A crawler's camera is tilted by a motor that lies some way behind the tilt axis. Two equal loose gears in a flat pocket bridge the distance.

- Fixed 3 mm pins stand 16.1 and 28.7 mm behind the tilt axis and rise 4 mm above the pocket's floor, with a 0.3 mm chamfer at the end; the motor's pinion is at 41.3.
- On the tilt axis: 28 teeth, module 0.7, 20 degrees, lying 1.3 to 4.0 mm above the pocket's floor. On the motor: 18 teeth of the same module, from 0.5 to 4.0.
- The pocket is 4.5 mm deep under a flat cover, and its side walls are at least 9 mm from the pins.
- A slip clutch limits the torque on the tilt axis to 0.6 N m, at 30 degrees a second.
- Dry gas, a little grease, and no room for upkeep.
- 120 a year.

The pin distances settle the tooth count: 16.1 mm to a 28-tooth gear and 12.6 mm to each other both give 18 teeth. The tips reach 7.0 mm, clear of the walls.

I make the gear 3.5 mm wide, which leaves 1 mm of the pocket's depth free. Midway it covers the full face of both neighbours. Nothing holds it there, though, and on the floor it meets only 2.2 mm of the tilt gear's 2.7 mm.

At the clutch's limit the teeth carry 0.6/0.0098 = 61 N. On those 2.2 mm this is about 129 MPa at the root, within what C360 brass stands. The forces of both meshes add to 122 N on the pin. With the gear up against the cover, 2.7 mm of the pin carry this, or 122/(3 × 2.7) = 15 MPa. The gear turns at only about 8 rpm, so brass runs directly on the pin and a bush isn't needed. The bore is reamed to 3.05 mm.

Brass also turns and hobs quickly and needs no hardening. With the same gear in both places there is one part to make and no way to mix them up.

CAD program (CadQuery, mm):

```python
"""Tilt idler, about its own axis. z counts from its lower face, which is 0.5 above the pocket's floor when the gear stands midway."""

import math
import cadquery as cq

LEAD_IN = 0.4
BACKLASH = {1.25: 0.08, 0.7: 0.05}  # by module
HEAD_M = 0.7
PINION_TEETH = 18
PINION_W = 3.5
TILT_IDLER_BORE = 3.05
SIDES = (-1, 1)


def polar(radius, degrees):
    return radius * math.cos(math.radians(degrees)), radius * math.sin(math.radians(degrees))


def flank(module, teeth, backlash):
    """Radius and half angle of a 20 degree involute tooth at its root, where the involute starts, at its middle and at its tip."""
    pitch_r = module * teeth / 2
    base, root, tip = pitch_r * math.cos(math.radians(20)), pitch_r - 1.25 * module, pitch_r + module

    def involute(r):
        angle = math.acos(min(base / r, 1))
        return math.tan(angle) - angle

    start = max(base, root + 0.1)
    half = (math.pi * module / 2 - backlash) / (2 * pitch_r) + involute(pitch_r)
    return [(r, math.degrees(half - involute(r))) for r in (root, start, 0.6 * start + 0.4 * tip, tip)]


def gear_outline(module, teeth, backlash):
    """Spur teeth, the first on +x."""
    form, step = flank(module, teeth, backlash), 360 / teeth
    root, root_half = form[0]
    tip = form[-1][0]
    outline = cq.Workplane("XY").moveTo(*polar(root, -root_half))
    for k in range(teeth):
        rise, fall = [[polar(r, k * step + hand * half) for r, half in form] for hand in SIDES]
        outline = (
            outline.lineTo(*rise[1])
            .threePointArc(rise[2], rise[3])
            .threePointArc(polar(tip, k * step), fall[3])
            .threePointArc(fall[2], fall[1])
            .lineTo(*fall[0])
            .threePointArc(polar(root, (k + 0.5) * step), polar(root, (k + 1) * step - root_half))
        )
    return outline.close()


result = (
    gear_outline(HEAD_M, PINION_TEETH, BACKLASH[HEAD_M])
    .extrude(PINION_W)
    .faces(">Z")
    .workplane(origin=(0, 0, PINION_W))
    # A reamed or bored hole with its lead-in.
    .cskHole(TILT_IDLER_BORE, TILT_IDLER_BORE + 2 * LEAD_IN, 90)
)
```
